- Job: hold a robot's head on its neck tube, and let a dealer lift the head off.
- Datum: top face of the head frame's 4 mm floor plate, on the tube's axis.
- The steel neck tube, 25 mm across with a 2 mm wall, passes up through the plate and ends 58 mm above it. It sets the head's height.
- The plate has four 4.5 mm holes on a 35 mm circle, for M4 x 12 screws from below.
- Two M6 x 10 set screws are available to grip the tube.
- In front, the plate has a hole for rising leads, whose edge comes within 24 mm of the axis.
- Worst load: 50 N sideways at the head's centre, 85 mm up.
- Dry. We need 600 a year.

A long bore keeps the head from rocking. The hub takes the tube over its full 58 mm, with 0.3 mm of clearance so that it slips on after coating. A sideways push of 50 N at 85 mm makes 4.3 N m, which that length turns into forces of only about 75 N.

A 5 mm cap closes the top down to a 16 mm hole. The tube's end meets it and sets the head's height without measuring. Two opposed M6 threads, 50 mm up, take the set screws. Tightened evenly, they would hold the tube in the middle of the bore, and the head could still rock about them in the 0.15 mm left on each side. So one is tightened first and presses the tube against the far wall, which removes the last play; the other is then only turned in until it touches.

The outside is 45 mm. That leaves about 3 mm of metal on each side of the M4 threads, and stays 1.5 mm clear of the leads' hole. The threads are 10 mm deep for the 8 mm of screw that comes through the plate.

It is turned from 6061 aluminium, which keeps mass low at the top of the robot. The screw holes are drilled in a jig.

The part in CadQuery (millimetres):

```python
"""Head hub."""

import cadquery as cq

SIDES = (1, -1)  # left, right
PITCH = {3: 0.5, 4: 0.7, 5: 0.8, 6: 1, 8: 1.25}
LEAD_IN = 0.5
NECK_TUBE = 25
NECK_TUBE_TOP = 1350
HEAD_FRAME_T = 4
HEAD_FRAME_Z = (1288, 1457)
HUB_D, HUB_BORE, HUB_CAP, HUB_PCD, HUB_TAP = 45, NECK_TUBE + 0.3, 5, 35, 10
HUB_Z = HEAD_FRAME_Z[0] + HEAD_FRAME_T
HUB_SET_Z = 1342


def turned(outline):
    """A piece of revolution about Z, from (diameter, z) corners."""
    return (
        cq.Workplane("XZ")
        .polyline([(d / 2, z) for d, z in outline])
        .close()
        .revolve(360, (0, 0, 0), (0, 1, 0))
    )


def tap_drill(size):
    return round(size - PITCH[size] + 0.001, 1)


def tap_depth(size, thread):
    """How deep the drill's full diameter goes under a blind thread."""
    return thread + 3 * PITCH[size]


def blind_thread(size, thread):
    """A tapped hole with the drill's point, up from the origin."""
    core, deep = tap_drill(size), tap_depth(size, thread)
    return turned([(0, 0), (size, 0), (size, thread), (core, thread), (core, deep), (0, deep + 0.3 * core)])


HUB_SCREWS = [(s * HUB_PCD / 8 ** 0.5, t * HUB_PCD / 8 ** 0.5) for s in SIDES for t in SIDES]
HUB_L = NECK_TUBE_TOP + HUB_CAP - HUB_Z
HUB_VENT = 16

c, seat = LEAD_IN, HUB_L - HUB_CAP
hub = turned([(HUB_BORE + 2 * c, 0), (HUB_D - 2 * c, 0), (HUB_D, c), (HUB_D, HUB_L), (HUB_VENT, HUB_L), (HUB_VENT, seat), (HUB_BORE, seat), (HUB_BORE, c)])
for x, y in HUB_SCREWS:
    hub = hub.cut(blind_thread(4, HUB_TAP).translate((x, y, 0)))
set_screws = cq.Workplane("YZ", origin=(0, 0, HUB_SET_Z - HUB_Z)).circle(6 / 2).extrude(HUB_D, both=True)
hub = hub.cut(set_screws)

result = hub
```
